- Keeps a free-rolling 4 mm axle from sliding endways through its bearings on a small race car.
- Bears on a flanged ball bearing. The turning inner ring is 5.6 mm across; the still outer ring begins at 5.9 mm, and its flange is 9.2 mm across with its face in the same plane.
- Axial load: up to 8 N, from the wheel in a corner.
- End float is set to about 0.1 mm during assembly, so the position on the axle has to be adjustable, then hold.
- Room: two of these share 40 mm of axle between bearing blocks; a plate lies 16 mm below the axis.
- The axle has no groove or shoulder here. Four a year.

With a plain axle and a float to be set by hand, I choose a ring that slides and is locked by a set screw. It is turned from 303 stainless, with a 4.05 mm bore and a 0.3 mm lead-in at both ends.

The collar turns with the axle, so it may touch only the inner ring. A nose 5.4 mm across and 0.5 mm long does that, and holds the wider body 0.5 mm off the still flange.

The body is 10 mm across and 5 mm long, with one M3 thread through the wall at mid-length. That wall is 2.98 mm, so a 3 mm set screw is threaded over its whole length and ends flush with the outside. Nothing sticks out to catch a wire. The 5 mm length leaves 1 mm of metal on each side of the thread.

The model, in CadQuery:

```python
"""Collar."""

import cadquery as cq

LEAD_IN = 0.3
AXLE_D = 4
AXLE_BORE = AXLE_D + 0.05  # of what slides onto an axle
NOSE_D, NOSE_L = 5.4, 0.5  # bears on a wheel bearing's inner ring only
COLLAR_D, COLLAR_L = 10, 5

collar = (
    cq.Workplane("XY")
    .circle(NOSE_D / 2)
    .extrude(NOSE_L)
    .faces(">Z")
    .workplane()
    .circle(COLLAR_D / 2)
    .extrude(COLLAR_L)
    .faces(">Z")
    .workplane()
    .hole(AXLE_BORE)
    .edges("%CIRCLE")
    .edges(cq.selectors.RadiusNthSelector(0))
    .chamfer(LEAD_IN)
)

screw_hole = (
    cq.Workplane("XZ", origin=(0, 0, NOSE_L + COLLAR_L / 2))
    .circle(3 / 2)  # M3
    .extrude(-COLLAR_D)
)

result = collar.cut(screw_hole)
```
